Where a crossbar meets a landing leg on a washing drone, two of this part join them around the tubes. The leg is an aluminium tube of 25 mm diameter that runs straight through; the crossbar is 16 mm in diameter, meets it square with both axes in one plane, and ends 13 mm from the leg's axis. A hard landing pulls along the crossbar with about 250 N, the tubes are thin-walled and shouldn't be drilled here, detergent runs down the legs, and 4,800 pieces are needed a year.

The joint has to hold by clamping, since the tubes stay undrilled. I split it in the plane of both axes. Each half is then symmetrical about the crossbar, so one moulding serves both sides and one mould makes all 4,800, in glass-filled nylon.

Each half wraps the leg over 46 mm and the crossbar out to 40 mm from the leg's axis, which gives 27 mm of grip on the bar's end. Walls are 3 mm. The parting face stands 0.3 mm short of the middle, so two halves leave a 0.6 mm gap and the screws squeeze the tubes before the faces can meet.

Three M4 screws pass through 3 mm flanges: two beside the crossbar, 16.5 mm off its axis, and one behind the leg. With friction of 0.15, a 250 N pull needs 250 / (2 x 0.15) = 830 N of clamping on the bar, an easy load for two M4 screws. The barrels' ends have 1.5° of draft, but the flanges' edges and the screw holes are drawn straight. They need 1° too before the mould is cut, which is only 0.05 mm over their 3 mm; then a plain two-part mould releases the part.

The part in CadQuery (millimetres):

```python
"""Tee half."""

import cadquery as cq

LEG_D = 25
TEE_WALL = 3
TEE_L = 46
TEE_REACH = 40
TEE_GAP = 0.3
TEE_SCREWS = [(22, -16.5), (22, 16.5), (-20.5, 0)]
BAR_D = 16


def tee_body(inset=0):
    """The tee's two barrels (leg along y, bar along x), or the two bores in them."""
    leg = cq.Workplane("XZ").circle(LEG_D / 2 + TEE_WALL - inset).extrude(40, both=True)
    bar = cq.Workplane("YZ").circle(BAR_D / 2 + TEE_WALL - inset).extrude(60)
    return leg.union(bar)


def tee_outside():
    base = cq.Workplane("XY", origin=(0, 0, TEE_GAP))
    envelope = base.rect(2 * TEE_REACH, TEE_L).extrude(20, taper=1.5)
    # screw flanges: a wide one under the bar, a single lug behind the leg
    flange = (
        base.center(14, 0)
        .rect(28, 33 + 12)
        .extrude(TEE_WALL)
        .edges("|Z and >X")
        .fillet(6)
    )
    lug = base.center(-20.5 / 2, 0).slot2D(20.5 + 12, 12).extrude(TEE_WALL)
    screws = base.pushPoints(TEE_SCREWS).circle(4.5 / 2).extrude(TEE_WALL)
    return tee_body().intersect(envelope).union(flange).union(lug).cut(screws)


result = tee_outside().cut(tee_body(TEE_WALL))
```
